A servo motor's shaft drives a floating cam through this part. Take z = 0 at its motor end.

- Shaft: 14 mm, with a 5 x 5 key needing 16.3 across bore and slot. An end screw clamps this part on it.
- Cam, z = 4 to 14.5, and coupling slider, z = 14.5 to 18.5. Both have 26.6 bores and must float 0.3 all round. A 26 x 37 washer, 1 thick, lies in front of the cam. The stack goes on from the motor end and must stay on when the unit is taken off the shaft.
- Slider tongues: two, opposite each other, 7.97 wide, from radius 17.5 to 23, reaching z = 21.5. Their roots have a 0.5 radius. Flank play counts as the robot's backlash: 0.055 at most.

Torque reaches 5 Nm, speed 4,800 rpm. Nothing may stand out beyond z = 0, and screw heads turn at z = 26.8. We build 3,000 a year.

Torque is small: 5 Nm puts about 125 N on each tongue. Play is what matters, so the two notches are milled 8 wide, with each flank held within 0.011. That gives 0.052 of play at worst and never a jam. Lead-ins of 0.8 clear the tongues' root radius, so the slider can seat flat.

The barrel is 26 across, which gives cam and slider their 0.3 float. A flange 46 across starts at z = 18.7 and stops the stack with 0.2 to spare. At the motor end a groove, ending at z = 3, takes a standard circlip in front of the washer, so the stack goes on from one side and stays together off the shaft.

Tempered 42CrMo4 bar needs no later hardening that could move the notches. It is turned and milled, and the keyway is broached right through. The overall length is 22, which keeps 4.8 clear of the screw heads.

CAD program (CadQuery, mm):

```python
"""Input hub."""

import cadquery as cq

EDGE = 0.5  # usual chamfer and lead-in
SMALL_EDGE = 0.3
ROOT = 0.4  # radius at the foot of a shoulder
CAM_AT = 4
HUB_D, HUB_L, HUB_FLANGE_T = 26, 22, 3.3
SHAFT_D, KEY_W, KEY_OVER = 14, 5, 16.3  # bore 14 H7 for the motor shaft, with a DIN 6885 keyway for its 5 x 5 key
COUPLING_D = 46
TONGUE_W = 8
SLOT_INNER_D = 29
SLOT_CORNER = 2.5
SLOT_LEAD = 0.8  # clears the unground roots of the tongues, so that the slider seats flat
SHIM_T = 1
CLIP_GROOVE_D = 24.9
CLIP_GROOVE_W = 1.3
CLIP_GROOVE_AT = CAM_AT - SHIM_T - CLIP_GROOVE_W


def notch_pair(inner_r, width, corner):
    """Two opposite rounded rectangles along Y, open to the rim of the flange."""
    length = COUPLING_D / 2
    y = inner_r + length / 2
    return cq.Sketch().push([(0, y), (0, -y)]).rect(width, length).reset().vertices().fillet(corner)


shoulder, groove_end = HUB_L - HUB_FLANGE_T, CLIP_GROOVE_AT + CLIP_GROOVE_W
corners = [
    (SHAFT_D, 0), (HUB_D, 0), (HUB_D, CLIP_GROOVE_AT), (CLIP_GROOVE_D, CLIP_GROOVE_AT),
    (CLIP_GROOVE_D, groove_end), (HUB_D, groove_end), (HUB_D, shoulder), (COUPLING_D, shoulder),
    (COUPLING_D, HUB_L), (SHAFT_D, HUB_L)]
hub = (
    cq.Workplane("XZ")
    .polyline([(d / 2, z) for d, z in corners])
    .close()
    .revolve(360, (0, 0, 0), (0, 1, 0))
)
hub = hub.faces("|Z").faces(">Z[-2]").edges(cq.selectors.RadiusNthSelector(0)).fillet(ROOT)
hub = hub.edges(cq.selectors.RadiusNthSelector(-1)).chamfer(SMALL_EDGE)
hub = hub.faces("<Z").edges().chamfer(EDGE)
hub = hub.faces(">Z").edges(cq.selectors.RadiusNthSelector(0)).chamfer(EDGE)

# notches for the slider's tongues
notches = (
    cq.Workplane("XY", origin=(0, 0, shoulder))
    .placeSketch(notch_pair(SLOT_INNER_D / 2, TONGUE_W, SLOT_CORNER))
    .extrude(HUB_FLANGE_T)
)
# their lead-ins
lead_ins = (
    cq.Workplane("XY", origin=(0, 0, shoulder))
    .placeSketch(notch_pair(SLOT_INNER_D / 2 - SLOT_LEAD, TONGUE_W + 2 * SLOT_LEAD, SLOT_CORNER + SLOT_LEAD))
    .extrude(SLOT_LEAD, taper=45)
)
keyway = cq.Workplane("XY").box(KEY_OVER - SHAFT_D / 2, KEY_W, HUB_L, centered=(False, True, False))

result = hub.cut(notches).cut(lead_ins).cut(keyway)
```
